The cutting arm of our floor-standing shear swings on a fixed shaft, which goes in from the front. Positions are y, rearward from the cutting plane.

- Arm: two bronze bushes, 40 H7, with 60 mm flanges facing y = 0 and y = 58. Between them is a grease space, y = 25 to 33.
- Housing: 40 mm bore, y = 58 to 125, with a grease nipple above y = 108.
- Behind it: a disc spring, 41 mm bore, from y = 125 to 128.6 when loaded; a 4 mm washer; two thin M30 x 1.5 nuts, 15 mm each. They draw arm and housing together with 10 kN.
- Front: the clamp beam's fork, 36 mm wide, y = -57 to -22, which must stop the shaft turning.
- A clamp bar ends 38 mm beside the axis, with its rear face at y = -9.9.

Blade thrust bends the shaft with 280 Nm. Metal dust is everywhere, and greasing is weekly. Quantity: 300 a year.

Dust in the bushes makes wear the main concern, so the shaft is 42CrMo4, turned, hardened and ground to 39.96 mm. Strength is ample: 280,000 Nmm / 6,283 mm³ = 45 MPa, slightly more at the grease groove.

A 62 mm collar covers the front bush's 60 mm flange and takes the spring's pull. It clears the clamp bar's end by 7 mm.

The arm's friction on the collar tries to turn the shaft and work the nuts loose. Two flats, 35.6 mm apart, sit in the 36 mm fork and prevent that. They run 3 mm past the fork's rear face.

The 40 mm length stops at y = 127.5, 1.1 mm short of the washer, so the nuts load the spring and not a shoulder. A relief separates it from the M30 x 1.5 thread.

A groove 5 mm wide and 2 mm deep leads grease from under the nipple, through the rear bush, to the space between the bushes.

The model, in CadQuery:

```python
"""Pivot shaft. Along z, with the flats towards y; its end is M30 x 1.5.

Here z is the brief's y, with 0 in the cutting plane, and -y is up.
"""

import math
import cadquery as cq

SHAFT_D, SHAFT_PLAY = 40, 0.04  # ISO 286 H7/f7
COLLAR_D, COLLAR_T, NOSE_D, NOSE_AF, NOSE_Y = 62, 10, 52, 36, -58
BOSS_BACK = 127.5
NIPPLE_Y = 108
GREASE_WAY = (29, 5, 2)
SHAFT_STEP, SHAFT_END, CENTRE_HOLE = BOSS_BACK, 166, 3
BEAM_BACK = -22

SHAFT_R = (SHAFT_D - SHAFT_PLAY) / 2
SHAFT_PROFILE = [(NOSE_D / 2 - 1.5, NOSE_Y), (NOSE_D / 2, NOSE_Y + 1.5), (NOSE_D / 2, -COLLAR_T), (COLLAR_D / 2 - 1, -COLLAR_T), (COLLAR_D / 2, 1 - COLLAR_T), (COLLAR_D / 2, 0),
                 (SHAFT_R, 0), (SHAFT_R, SHAFT_STEP - 1), (SHAFT_R - 1, SHAFT_STEP), (13.8, SHAFT_STEP), (13.8, SHAFT_STEP + 4), (15, SHAFT_STEP + 4), (15, SHAFT_END - 1.5), (13.5, SHAFT_END),
                 (CENTRE_HOLE * math.tan(math.radians(30)), SHAFT_END), (0, SHAFT_END - CENTRE_HOLE)]
FLAT_TO, FLAT = BEAM_BACK + 3, (NOSE_AF - 0.4) / 2  # the fork only keeps the shaft from turning

shaft = (
    cq.Workplane("XZ")
    .polyline([(0, NOSE_Y), *SHAFT_PROFILE])
    .close()
    .revolve(360, (0, 0, 0), (0, 1, 0))
)

flats = (
    cq.Workplane("XY", origin=(0, 0, NOSE_Y))
    .rarray(1, 40 + FLAT, 1, 2)
    .rect(80, 40 - FLAT)
    .extrude(FLAT_TO - NOSE_Y)
)

start, r, deep = GREASE_WAY[0], GREASE_WAY[1] / 2, GREASE_WAY[2]
round_r = r - 0.01
grease_way = (  # leads grease to the room between the bushes
    cq.Workplane("XZ")
    .moveTo(0, start - r)
    .lineTo(r - round_r, start - r)
    .tangentArcPoint((round_r, round_r))
    .lineTo(r, NIPPLE_Y + r - round_r)
    .tangentArcPoint((-round_r, round_r))
    .lineTo(0, NIPPLE_Y + r)
    .close()
    .revolve(360, (0, 0, 0), (0, 1, 0))
    .translate((0, deep - r - SHAFT_R, 0))
)

result = shaft.cut(flats).cut(grease_way)
```
